Settings on a hand-held pipette are changed with keys that tilt left or right on a shared upright pin of 1.5 mm; 6,000 keys are needed a year, and pressing one may take 5 N at most. Measured from the pin's axis, each key works two switches 8 mm to either side, whose tops lie 3.5 mm behind the axis and which trip at 2.6 N after 0.25 mm; a wall 2.3 mm behind the axis has 4.7 mm holes there. Two keys at 7.2 mm pitch fill an opening 28.4 mm wide and 14.6 mm high in a fascia whose face is 3.2 mm in front of the axis, and two upright foam strips, 3 mm wide and 4 mm thick, stand 4.2 mm to either side with their free faces 1.7 mm in front of it, to be squeezed by a quarter so that the key rests level.

One key has to give two separate clicks and touch neither switch at rest. Two plungers, 2.2 mm at the tip, reach back into the wall's holes and end 0.3 mm short of the switches. A finger 12 mm from the pin then needs 2.6 x 8 / 12 = 1.7 N for the switch, and a little more for foam and friction.

The cap is 28 x 7 mm, which leaves 0.2 mm to the fascia and to the next key. It is a hollow shell with 1.1 mm walls, moulded in PC, so that the face does not sink. What stands on a 1.1 mm wall should be only about 0.6 mm thick, so a solid hub 3.6 mm wide or solid 2.2 mm plungers would leave sink marks. The hub is therefore open over the 4.8 mm between the long walls, which leaves a bored lug 0.9 mm thick on each, and the plungers are crosses of ribs, 0.5 mm thick at the tip and, with their draft, 0.64 mm at the face. The back edges of its long walls lie 0.7 mm in front of the pin's axis and press 1 mm into the foam, the quarter asked for.

The pin runs in the two lugs, 3.6 mm wide with a 1.65 mm bore, formed by a side pin in the mould. The lugs end 1.9 mm behind the axis, 0.4 mm clear of the wall.

The part in CadQuery (millimetres):

```python
"""Rocker key. The pin's axis is upright at x = 0, y = -19.8; the front faces -y, and z = 0 is at half the key's height."""

import cadquery as cq

WALL, DRAFT, RIB_DRAFT, PLAY = 1.4, 1, 0.6, 0.2
PLINTH_Y = -23
KEY_Y, KEY_CROWN, KEY_WALL, KEY_BEVEL, KEY_END = -24.6, 0.5, 1.1, 2, 1.3
ROCKER_KEY = (28, 7)
KEY_PIN_Y = -19.8
KEY_BORE = 1.65
KEY_GAP = 0.3
BOARD_Y = -6.8
SWITCH_H = 9.5
SWITCH_X = 8
SWITCH_TOP_Y = BOARD_Y - SWITCH_H
KEY_BACK = PLINTH_Y + WALL + KEY_WALL


def at_y(y):
    """A workplane with x to the right and z up; it extrudes toward the front."""
    return cq.Workplane("XZ", origin=(0, y, 0))


def rib(width, height, y0, y1, places=((0, 0),)):
    """A drafted block along y at each (x, z) that has its sizes at y0."""
    return at_y(y0).pushPoints(places).rect(width, height).extrude(y0 - y1, taper=-RIB_DRAFT)


def key_cap(width, height, radius, back, inset=0):
    """A crowned cap with bevelled ends, whose face looks to the front."""
    end, face = width / 2 - inset, KEY_Y + inset
    section = cq.Sketch().rect(width - 2 * inset, height - 2 * inset).vertices().fillet(radius)
    profile = (
        cq.Workplane("XY")
        .moveTo(KEY_BEVEL - end, face + KEY_CROWN)
        .threePointArc((0, face), (end - KEY_BEVEL, face + KEY_CROWN))
        .lineTo(end, face + KEY_END)
        .lineTo(end + 1, back + 1)
        .lineTo(-end - 1, back + 1)
        .lineTo(-end, face + KEY_END)
        .close()
        .extrude(height, both=True)
    )
    cap = at_y(back).placeSketch(section).extrude(back - KEY_Y + 1, taper=DRAFT).intersect(profile)
    if not inset:
        cap = cap.edges().filter(lambda e: e.BoundingBox().ymax < PLINTH_Y).fillet(0.35)
    return cap


hub, hub_end = ROCKER_KEY[1] / 2 - PLAY, KEY_PIN_Y + 1.9
plungers = [(-SWITCH_X, 0), (SWITCH_X, 0)]
bore = cq.Workplane("XY").moveTo(0, KEY_PIN_Y).circle(KEY_BORE / 2).extrude(ROCKER_KEY[1], both=True)
key = (
    key_cap(*ROCKER_KEY, 0.6, KEY_BACK)
    .union(rib(3.6, 2 * hub, hub_end, KEY_Y + 0.6))
    .cut(key_cap(*ROCKER_KEY, 0.6, hub_end, KEY_WALL))  # leaves a lug of the hub on each long wall
    .union(rib(2.2, 0.5, SWITCH_TOP_Y - KEY_GAP, KEY_Y + 0.9, plungers))  # crosses, too thin to sink the face
    .union(rib(0.5, 2.2, SWITCH_TOP_Y - KEY_GAP, KEY_Y + 0.9, plungers))
    .cut(bore)
)

result = key
```
